- Bearing between a wiper rod and the lower of two balls on a crank stud.
- Its ball is 15 mm across. A 12 mm ball stands above it on the same stud, and this part has to pass over that one first.
- Rod: steel, 2 mm thick, with an 18.2 mm hole in an eye 26 mm across. The bearing must never leave the eye.
- Room along the stud from the ball's centre: 7.7 mm down to a collar, 9.2 mm up to the next rod's bearing.
- The crank turns inside it at up to 65 rpm, while the rod tilts by up to 9°.
- Load: about 110 N in use, 1500 N when an arm is blocked.
- Greased once for a million wipes, without play; −30 to +80 °C.
- 20,000 a year.

A bearing that snaps over a steel ball and then runs on one filling of grease asks for a tough, slippery plastic: acetal. It is injection moulded straight into the rod's eye, so nothing has to be fastened. Its rim is 22 mm across and grips 1.9 mm of metal on both faces.

It is open at both ends, since the upper ball must pass through. The seat is 15.02 mm, and the 0.02 mm is taken up by the ball's zinc. Each mouth is 96 % of that, 14.4 mm. The 12 mm ball passes with 2.4 mm to spare, while the 15 mm ball has to spread the mouth by 0.6 mm and is then held. Flared lead-ins start the snap.

The ring is 7 mm high and uses only 3.5 mm of the room on either side, which leaves space to tilt. The seat touches the ball over a band 4.2 mm high, about 62 mm² seen from the side. That gives 24 MPa when blocked and under 2 MPa in use.

CAD program (CadQuery, mm):

```python
"""Open socket."""

import math
import cadquery as cq

ball = 15
BALL_PLAY = 0.02  # the ball's zinc fills this, so the greased seat has no play
MOUTH, SOCKET_WALL = 0.96, 1.6  # the mouth is this share of the seat
SOCKET_RIM, SOCKET_H = 7, 3.5
ROD_T = 2

seat = (ball + BALL_PLAY) / 2
lip = seat * math.sqrt(1 - MOUTH ** 2)
outer = (ball + SOCKET_RIM) / 2
room = ball / 2 + SOCKET_WALL
rounding = 0.6

result = (
    cq.Workplane("XZ")
    .moveTo(seat * MOUTH, -lip)
    .threePointArc((seat, 0), (seat * MOUTH, lip))
    .lineTo(seat + 0.3, SOCKET_H)  # lead-in to the mouth
    .lineTo(outer - rounding, SOCKET_H)
    .tangentArcPoint((rounding, -rounding))
    .lineTo(outer, ROD_T / 2)
    .lineTo(room, ROD_T / 2)  # room of the rod's eye
    .lineTo(room, -ROD_T / 2)
    .lineTo(outer, -ROD_T / 2)
    .lineTo(outer, rounding - SOCKET_H)
    .tangentArcPoint((-rounding, -rounding))
    .lineTo(seat + 0.3, -SOCKET_H)
    .close()
    .revolve(360, (0, 0, 0), (0, 1, 0))
)
```
